This gear pulls a 1.9 t robot carriage along a rack. It sits on the output shaft of a planetary gearbox, hanging downward.

- Shaft: 40.04 mm diameter over a 40 mm long seat, ending at a 50 mm shoulder, with a 12 x 8 mm key 32 mm long in the middle, sunk 5 mm into the shaft.
- Rack: module 4, right-hand helix of 19.528°, 39 mm wide, centred on the seat. Its pitch line is 42.44 mm from the shaft's axis. Its teeth are 0.04 mm thinner than nominal.
- Torque: 174 Nm steady, 382 Nm peak, reversing at every stop. Speed: 338 rpm.

It is greased by a felt wheel, in an area with coolant mist and chips. Play in the mesh should stay near 0.1 mm, because it shows directly in the robot's position. We make 40 a year.

The distance to the pitch line settles the tooth count: 2 x 42.44 x cos 19.528° / 4 = 20 teeth, left-hand to suit the rack. The face is 40 mm wide, so it fills the seat and covers the 39 mm rack.

A few teeth take every start and stop, so the gear is 16MnCr5, hobbed and case-hardened: a hard flank over a tough core. Bore and flanks are ground afterwards to remove the distortion. The teeth are 0.04 mm thinner than nominal for play; with the rack's 0.04 mm that makes 0.08 mm in the mesh.

The bore is 40.00 mm, so the gear is heated and shrunk on with 0.04 mm of interference. That gives about 75 MPa of pressure, and at a friction of 0.15 the bore, less its keyway and chamfers, carries some 1,000 Nm, 2.6 times the peak. The keyway is a second safeguard; 13 mm of steel remains between its corners and the tooth roots.

CAD program (FreeCAD, mm):

```python
"""Track pinion."""

import math
import FreeCAD as App
import Part
from FreeCAD import Vector

LEAD = 0.5  # lead-in chamfers
RACK_MODULE = 4
RACK_HELIX = 19.528
TRACK_BACKLASH = 0.04  # off the teeth of the rack, and of its pinion
PINION_TEETH, PINION_W, PINION_BORE = 20, 40, 40
PINION_R = RACK_MODULE * PINION_TEETH / 2 / math.cos(math.radians(RACK_HELIX))


def toothed(module, teeth, helix, backlash):
    """The transverse section of an involute gear, a tooth on +X."""
    r = module * teeth / 2 / math.cos(math.radians(helix))
    pressure = math.atan(math.tan(math.radians(20)) / math.cos(math.radians(helix)))
    base, root, tip = r * math.cos(pressure), r - 1.25 * module, r + module
    involute = lambda a: math.tan(a) - a
    half = lambda q: math.pi / 2 / teeth - backlash / 2 / r + involute(pressure) - involute(math.acos(min(base / q, 1)))
    spot = lambda q, a: Vector(q * math.cos(a), q * math.sin(a), 0)
    foot, edges = 0.2 * module / root, []
    radii = [base + (tip - base) * f for f in (0, 0.1, 0.35, 0.65, 1)]
    for k in range(teeth):
        mid, pitch = 2 * math.pi * k / teeth, 2 * math.pi / teeth
        for s in (-1, 1):
            flank = Part.BSplineCurve()
            flank.interpolate([spot(q, mid + s * half(q)) for q in radii])
            edges.append(flank.toShape())
            # the fillet that the hob leaves under the base circle
            edges.append(Part.Arc(*[spot(q, mid + s * (half(root) + f * foot)) for q, f in ((root, 1), (root + 0.15 * module, 0.55), (base, 0))]).toShape())
        edges.append(Part.Arc(spot(tip, mid - half(tip)), spot(tip, mid), spot(tip, mid + half(tip))).toShape())
        edges.append(Part.Arc(spot(root, mid + half(root) + foot), spot(root, mid + pitch / 2), spot(root, mid + pitch - half(root) - foot)).toShape())
    return Part.Wire(Part.sortEdges(edges)[0])


def helical_pinion(width, backlash):
    twist = -math.degrees(width * math.tan(math.radians(RACK_HELIX)) / PINION_R)
    bottom = Vector(0, 0, -width / 2)
    section = toothed(RACK_MODULE, PINION_TEETH, RACK_HELIX, backlash)
    section.rotate(Vector(0, 0, 0), Vector(0, 0, 1), -twist / 2)
    section.translate(bottom)
    spine = Part.Wire([Part.makeLine(bottom, Vector(0, 0, width / 2))])
    # left-handed helix that turns the section on its way up
    helix = Part.makeHelix(360 / abs(twist) * width, width, 1, 0, True)
    helix.translate(bottom)
    sweep = Part.BRepOffsetAPI.MakePipeShell(spine)
    sweep.setAuxiliarySpine(helix, True, 0)
    sweep.add(section)
    sweep.build()
    sweep.makeSolid()
    return sweep.shape()


def bore(d, z0, z1):
    """A bore with a lead-in at both ends."""
    r = d / 2
    profile = [(0, z0), (r + LEAD, z0), (r, z0 + LEAD), (r, z1 - LEAD), (r + LEAD, z1), (0, z1), (0, z0)]
    face = Part.Face(Part.makePolygon([Vector(x, 0, z) for x, z in profile]))
    return face.revolve(Vector(0, 0, 0), Vector(0, 0, 1), 360)


def keyway(d, z0, z1):
    w, h, deep = 12, 8, 5
    return Part.makeBox(d / 2 - deep + h + 0.3, w, z1 - z0, Vector(0, -w / 2, z0))


pinion = helical_pinion(PINION_W, TRACK_BACKLASH)
pinion = pinion.cut([
    bore(PINION_BORE, -PINION_W / 2, PINION_W / 2),
    keyway(PINION_BORE, -PINION_W / 2, PINION_W / 2),
])

result = pinion
Part.show(result)
```
